- Two of these stand side by side on a pegboard, centres 25 mm apart, and carry the dowel on which a small water cylinder rocks.
- Datum: the board's top face, at the post's centre.
- A 6 mm peg rises 16 mm out of the board on the centre line. The post stands on it.
- The 6 mm cylinder dowel runs level through both posts, 46 mm up. It must not turn or slide in them.
- The cylinder's holder starts 6.7 mm from the inner post's centre, measured along the dowel.
- The cylinder presses down with up to 25 N, 24 mm from the inner post's centre on the side away from the other post. The inner post therefore carries about 49 N down, and the outer one about 24 N up.
- Indoor classroom use. Holes are used as drilled.
- 4,000 a year.

The load runs up and down, so I use planed pine with its grain upright, sawn to 55 mm and drilled in a jig. The holder sets the width. At 13 mm across, the inner post's face stands 0.2 mm from it and keeps it from sliding that way.

The section is 17 mm deep the other way, which leaves 5.4 mm of wood on each side of the dowel. Above the dowel there are 6 mm. An upward pull of 24 N has to shear two strips there, each about 6 × 13 mm, at 0.15 MPa.

Both holes are 6.1 mm, so that dowel and peg slide in by hand and are glued. A tight dowel would split the pine. The peg's hole is 16 mm deep, so the peg reaches the bottom as the post sits down on the board. Small lead-ins help both dowels to start.

CAD program (CadQuery, mm):

```python
"""Post. It is drawn lying down: x runs up from the board's top face, and the cylinder's dowel lies along z."""

from math import radians, tan
import cadquery as cq

EDGE = 0.5  # sanded edges
GLUE_HOLE = 6.1  # a fixed dowel slides in by hand and is glued
LEAD_IN = 0.3  # on holes and on dowel ends
END_HOLE_DEPTH = 16
DRILL_POINT = 118
POST_WIDTH, POST_DEPTH, POST_HEIGHT, POST_HOLE = 13, 17, 55, 46


def end_hole():
    """A peg's hole, drilled along +x from the origin."""
    r, tip = GLUE_HOLE / 2, GLUE_HOLE / 2 / tan(radians(DRILL_POINT / 2))
    section = [(0, 0), (0, r + LEAD_IN), (LEAD_IN, r), (END_HOLE_DEPTH, r), (END_HOLE_DEPTH + tip, 0)]
    return cq.Workplane("XY").polyline(section).close().revolve(360, (0, 0, 0), (1, 0, 0))


post = (
    cq.Workplane("XY")
    .box(POST_HEIGHT, POST_DEPTH, POST_WIDTH, centered=(False, True, True))
    .edges("|X")
    .fillet(EDGE)
    # A hole right through, with a lead-in at both mouths.
    .faces(">Z")
    .workplane(origin=(POST_HOLE, 0, 0))
    .hole(GLUE_HOLE)
    .faces(">Z or <Z")
    .edges("%CIRCLE")
    .chamfer(LEAD_IN)
    .cut(end_hole())
)

result = post
```
